This fin pack passes the heat of one Peltier module into the air of a bench laser chiller. There are ten in each unit, which makes 20,000 a year.

It sits on the flat outer face of an aluminium base, directly over a 40 × 40 mm module on the other side. The base is 120 mm long in the direction of the air, and the packs stand at 47 mm pitch across it. Midway between them run bolts whose disc springs are 8 mm across; these must stay free and within reach of a key. A duct wall lies 47.5 mm from the base.

Each pack gives off up to 71 W. Two fans draw about 38 l/s of filtered room air, at 10 to 35 °C, through the ten together. Apart from its own weight it bears no load.

I need a lot of surface in a space 47.5 mm high, and cheaply, at 20,000 a year. A strip folded from coil gives thin, tall fins with little metal. An extrusion would struggle here: the gaps are 2.1 mm wide and 47 mm deep, a ratio of 22.

The strip is 0.4 mm 1050-H14. Nearly pure aluminium carries heat up the tall walls better than a stronger alloy, and it folds easily. Flat crests are bonded to the base with thermal epoxy.

Sixteen walls at 2.5 mm pitch make the pack 37.9 mm wide. It lies over the 40 mm module and leaves a 9.1 mm lane for the 8 mm springs. At 47 mm high it clears the duct by 0.5 mm, so little air slips over it. Its length is the base's full 120 mm.

That gives 16 × 2 × 47 × 120 mm² = 0.18 m² a pack.

The model, in build123d:

```python
"""Air fin."""

from build123d import *

CUT = Mode.SUBTRACT
SINK_L = 120
FIN_T, FIN_PITCH, FIN_H, FIN_COUNT, FIN_L = 0.4, 2.5, 47, 16, SINK_L
thickness = FIN_T
pitch = FIN_PITCH
height = FIN_H
count = FIN_COUNT
length = FIN_L

with BuildPart() as part:
    with BuildSketch(Plane.XZ):
        with Locations(((count - 1) * pitch / 2, height / 2)):
            Rectangle((count - 1) * pitch + thickness, height)
        with Locations(*[((k + 0.5) * pitch, height / 2 + (thickness if k % 2 else -thickness)) for k in range(count - 1)]):
            Rectangle(pitch - thickness, height, mode=CUT)
    extrude(amount=-length)

result = part.part
```
